Two clip arms of a bench stand hang from the ends of this part, and it slides sideways through the stand to shift both together. It runs in two collars, each 13 mm wide with an 8.1 mm bore; they go on over its ends, and they must have at least 60 mm of travel between the end joints. At each end a 7.5 mm ball is gripped by two plates 5.6 mm apart; measured from the ball's centre, the plates' edges reach 6.5 mm, and they must swing at least 80° each way. A locking screw presses on the part anywhere along its length with 440 N, and each end joint can load it with 0.4 N m. Make 100,000 a year, to stay smooth and free of rust in handling.

The collars' bore fixes the diameter: bright bar of 7.94 mm slides in 8.1 mm with no turning along its length. The steel is 11SMnPb30, so the ends are easy to machine, and the part is nickel plated.

Two collars take 26 mm and the travel at least 60 mm, so 86 mm is the minimum between the shoulders. I make it 106 mm, which gives 80 mm of travel and spreads the clips further. Over the balls it measures 129.5 mm.

The balls are smaller than the bar, so the collars pass over them and the bar can be one piece. Each neck is 4 mm, 0.8 mm clear of the plates on either side, and its ends are rounded by about 1.5 mm. At 0.4 N m it bends with 64 MPa. The shoulders start 8 mm from the balls' centres, outside the plates' 6.5 mm reach, so the joints swing past 90°. Both shoulders have broken edges.

The model, in OpenSCAD:

```openscad
// Crossbar.

$fn = 96;

BALL_D = 7.5;
NECK_D = 4;
NECK_R = 1.5;
NECK_L = 8;
BAR_D = 7.938;
BAR_L = 106;
EDGE = 0.3;

// Points of an arc about c, from angle a0 to a1
function arc(c, r, a0, a1) =
    let (n = ceil($fn * abs(a1 - a0) / 360))
    [for (i = [0:n]) let (a = a0 + (a1 - a0) * i / n) c + r * [cos(a), sin(a)]];

// Half section of a ball at the origin with its neck, then a round bar with a broken edge,
// up to end along y; the radius is along x.
module ball_piece(bar_d, end) {
    r = NECK_R - 0.01;
    // Centre of the fillet between ball and neck
    fillet_y = NECK_D / 2 + r;
    fillet_x = sqrt(pow(BALL_D / 2 + r, 2) - pow(fillet_y, 2));
    contact = atan2(fillet_y, fillet_x);
    fillet = arc([fillet_x, fillet_y], r, 180 + contact, 270);

    points = concat(
        arc([0, 0], BALL_D / 2, 180, contact),
        [for (i = [1:len(fillet) - 1]) fillet[i]],
        arc([NECK_L - r, fillet_y], r, 270, 360),
        [
            [NECK_L, bar_d / 2 - EDGE],
            [NECK_L + EDGE, bar_d / 2],
            [end, bar_d / 2],
            [end, 0]
        ]
    );
    polygon([for (p = points) [p[1], p[0]]]);
}

module bar() {
    rotate([0, 90, 0])
        rotate_extrude()
            for (m = [0, 1])
                mirror([0, m])
                    translate([0, -BAR_L / 2 - NECK_L])
                        ball_piece(BAR_D, NECK_L + BAR_L / 2);
}

bar();
```
